The left wheel drive of a robot base is built on this part, which hangs outside the frame. Datum: the wheel axis and the frame's mounting face.

- That face reaches down to 25 mm above the axis. Two 5 mm dowels stand 4.8 mm out of it, 10 and 68 mm behind the axis and 42 mm up. Threads: M5 at 58 mm behind, M6 at 33 mm, both 37 mm up.
- NEMA 23 motor inboard, 70 mm behind and 6.5 mm below: pilot 38.1 × 1.6 mm, 5.1 mm holes on a 47.14 mm square. It slides 0.5 mm either way along the belt.
- Stub axle outboard: spigot 9.97 × 3 mm, an M4 screw from inboard, and a 2.5 mm pin 7.6 mm below centre.
- A 71 mm pulley on the axis starts 12 mm outboard.
- Nothing lower than 38 mm below the axis.
- Wheel load: 150 N up, 39 mm outboard; 50 N sideways, 50 mm below the axis.
- Ten a year.

Axle and motor must keep their distance under belt pull, so one piece carries both. It is milled from 6061-T6 in two set-ups; the blind seats on both faces rule out laser cutting alone.

Thickness is 7 mm. The dowel seats go 5.3 mm deep and leave 1.7 mm; the motor's M4 holes have ten turns of thread. The front dowel seat is round and the rear one is a slot with 1 mm of travel, so spacing errors do not bind. Screw holes of 5.8 and 7 mm float, and leave locating to the dowels.

The pilot seat is a slot with 1 mm of travel along the belt. The axle's seat is 10 mm wide and 3.5 mm deep, with a press hole for the pin beside it.

A nose of 36 mm radius covers the pulley from inboard and stays above the floor limit. Below the frame's face, wheel loads give 9,075 N mm; even 60 mm of width keeps that to 19 MPa. There is also an oval window, 39 × 12 mm.

The model, in OpenSCAD:

```openscad
// Left side plate.

$fn = 192;

PLATE_T = 7;
NOSE_R = 36;
PLATE_TOP = 49;
PLATE_REAR = -122;
PLATE_KINK = 22;
PLATE_HEEL = -99;
PLATE_SHOULDER = -6;
PLATE_CORNER_R = 5;
OVAL_AT = [-93, 37];
OVAL_L = 39;
OVAL_H = 12;
OVAL_TIP_R = 2.6;
PLATE_REAR_SCREW = [-58, 37];
PLATE_BUTTON_SCREW = [-33, 37];
MOUNT_TAPS = [[PLATE_REAR_SCREW, 5], [PLATE_BUTTON_SCREW, 6]];  // the frame's M5 and M6 threads; the plate has clearance holes over them
FLOAT_HOLE = [[5, 5.8], [6, 7]];  // ISO 273 coarse: the dowels alone locate the side plate, and its two screws only clamp it
DOWELS = [[-10, 42], [-68, 42]];
DOWEL_D = 5;
// so much tight in the frame and loose in the side plate, whose rear seat is a short slot
DOWEL_FIT = 0.02;
DOWEL_SEAT = 5.3;
DOWEL_SLOT = 1;
EDGE_BREAK = 0.3;
SPIGOT_D = 10;
SPIGOT_SEAT = 3.5;
AXLE_PIN_AT = [0, -7.6];
AXLE_PIN_D = 2.5;
AXLE_PIN_SEAT = 4.5;
MOTOR_AT = [-70, -6.5];
MOTOR_HOLES = 47.14;
PILOT_SEAT_D = 38.2;
TAKE_UP = 1;  // the pilot slides in its seat, and the flange under its washers; the belt's tolerance and tension need 0.4 of the 0.6 that lies beyond nominal
BELT_ANGLE = atan2(MOTOR_AT[1], MOTOR_AT[0]);
CLEAR = [[4, 4.5]];
EPS = 0.01;

function polar(radius, angle) = radius * [cos(angle), sin(angle)];

module side_plate_outline() {
    tangent = atan2(PLATE_TOP, PLATE_SHOULDER) - acos(NOSE_R / norm([PLATE_TOP, PLATE_SHOULDER]));
    corners = [[PLATE_SHOULDER, PLATE_TOP], [PLATE_REAR, PLATE_TOP], [PLATE_REAR, PLATE_KINK], [PLATE_HEEL, -NOSE_R]];
    hull() {
        circle(NOSE_R);
        offset(r = PLATE_CORNER_R) offset(delta = -PLATE_CORNER_R)
            polygon(concat([polar(NOSE_R, tangent)], corners, [[0, -NOSE_R]]));
    }
}

// An oval of four arcs.
module oval_window() {
    a = OVAL_L / 2;
    b = OVAL_H / 2;
    tip = OVAL_TIP_R;
    flank = (a * a + b * b - 2 * a * tip) / (2 * (b - tip));
    translate(OVAL_AT)
        offset(r = tip)
            intersection_for(s = [1, -1])
                translate([0, s * (flank - b)]) circle(flank - tip, $fn = 720);
}

module slot(length, d) {
    hull()
        for (s = [-1, 1])
            translate([s * length / 2, 0]) circle(d = d);
}

// A short slot along the belt, for the NEMA 23 pilot.
module pilot_seat() {
    translate(MOTOR_AT) rotate(BELT_ANGLE) slot(TAKE_UP, PILOT_SEAT_D);
}

module dowel_slot() {
    translate(DOWELS[1]) slot(DOWEL_SLOT, DOWEL_D + DOWEL_FIT);
}

// Cutter for a convex pocket up from z = 0, with a chamfered mouth.
module seat(depth) {
    translate([0, 0, -EPS]) linear_extrude(depth + EPS) children();
    hull() {
        translate([0, 0, -EPS]) linear_extrude(EPS) offset(delta = EDGE_BREAK) children();
        linear_extrude(EDGE_BREAK) children();
    }
}

module from_top() {
    translate([0, 0, PLATE_T]) mirror([0, 0, 1]) children();
}

module through_hole(d) {
    translate([0, 0, -EPS]) cylinder(d = d, h = PLATE_T + 2 * EPS);
}

module blank() {
    hull() {
        translate([0, 0, EDGE_BREAK]) linear_extrude(PLATE_T - 2 * EDGE_BREAK) side_plate_outline();
        linear_extrude(PLATE_T) offset(delta = -EDGE_BREAK) side_plate_outline();
    }
}

mirror([1, 0, 0])
difference() {
    blank();

    seat(PLATE_T) oval_window();
    from_top() seat(PLATE_T) oval_window();

    seat(PLATE_T + EPS) pilot_seat();
    translate(MOTOR_AT)
        for (x = [-1, 1], y = [-1, 1])
            translate([x, y] * MOTOR_HOLES / 2) through_hole(4);  // M4 on the NEMA 23 square

    through_hole(lookup(4, CLEAR));
    from_top() seat(SPIGOT_SEAT) circle(d = SPIGOT_D);
    for (tap = MOUNT_TAPS)
        translate(tap[0]) through_hole(lookup(tap[1], FLOAT_HOLE));
    translate([AXLE_PIN_AT[0], AXLE_PIN_AT[1], PLATE_T - AXLE_PIN_SEAT])
        cylinder(d = AXLE_PIN_D - DOWEL_FIT, h = AXLE_PIN_SEAT + EPS);

    seat(DOWEL_SEAT) dowel_slot();
    translate(DOWELS[0]) seat(DOWEL_SEAT) circle(d = DOWEL_D + DOWEL_FIT);
}
```
